This rod joins a lift actuator to a swinging arm in a floor scrubber. It must pull the tool up firmly, but press it down softly.

- Datum: the end face of the actuator's rod, which is tapped M8, 18 mm deep.
- The arm carries a block 20 mm thick with a plain bush of 10.08 mm bore. While lifting, the block's near face is held 85 mm from the datum.
- The block must be able to slide 22 mm toward the actuator, then stop solidly.
- A compression spring, 24 mm outside, 19 mm inside and 100 mm free, sits on the block and must be held at 80 mm.
- While lifting, no more than 15 mm may stand out beyond the block's far face. There is room for the 22 mm more that stand out when the block has slid to its stop.
- The actuator pulls or pushes with up to 1,000 N.
- Wet surroundings. 600 a year.

All the functions lie on one axis, so the rod is turned in one piece from 304, which suits the wet, and is 132 mm long.

An M8 thread enters the actuator up to a 26 mm collar. The collar is 5 mm thick, so its far side holds the spring at 80 mm. A 16 mm shank then guides the spring from inside. It ends in a shoulder 22 mm short of the block: that is the solid stop. From there a 9.9 mm journal runs through the bush to the block's far face.

The last 13 mm is threaded M8 for a washer and lock nut, which do the lifting. The smallest section is the 6.2 mm thread relief: 1,000 N over 30 mm² is 33 MPa.

A 4 mm cross hole below the collar takes a tommy bar, so the rod can be tightened without marking the journal.

CAD program (FreeCAD, mm):

```python
"""Spring rod, along z. z = 0 is the pivot at the actuator's far end; the datum, the end face of the actuator's rod, lies at z = -175, and the block (TRUNNION) below it."""

import FreeCAD as App
import Part
from FreeCAD import Vector


def turned(profile):
    """Revolves (diameter, z) points about z."""
    points = [Vector(d / 2, 0, z) for d, z in profile]
    face = Part.Face(Part.makePolygon(points + points[:1]))
    return face.revolve(Vector(0, 0, 0), Vector(0, 0, 1), 360)


STRUT = 270
FLOAT = 22
TRUNNION = 20
ROD_END = -175
COLLAR = 5
SEAT = -STRUT + TRUNNION / 2
THREAD_RELIEF, RELIEF_D = 2.5, 6.2
SPRING_ROD = [(0, ROD_END + 14), (6.6, ROD_END + 14), (8, ROD_END + 13.3), (8, ROD_END + THREAD_RELIEF), (RELIEF_D, ROD_END + THREAD_RELIEF), (RELIEF_D, ROD_END),
              (26, ROD_END), (26, ROD_END - COLLAR), (16, ROD_END - COLLAR), (16, SEAT + FLOAT),
              (9.9, SEAT + FLOAT), (9.9, SEAT - TRUNNION), (RELIEF_D, SEAT - TRUNNION), (RELIEF_D, SEAT - TRUNNION - THREAD_RELIEF), (8, SEAT - TRUNNION - THREAD_RELIEF),
              (8, SEAT - TRUNNION - 12.3), (6.6, SEAT - TRUNNION - 13), (0, SEAT - TRUNNION - 13)]

spring_rod = turned(SPRING_ROD)
spring_rod = spring_rod.cut(Part.makeCylinder(4 / 2, 20, Vector(-10, 0, ROD_END - COLLAR - 8), Vector(1, 0, 0)))  # for a tommy bar

result = spring_rod
Part.show(result)
```
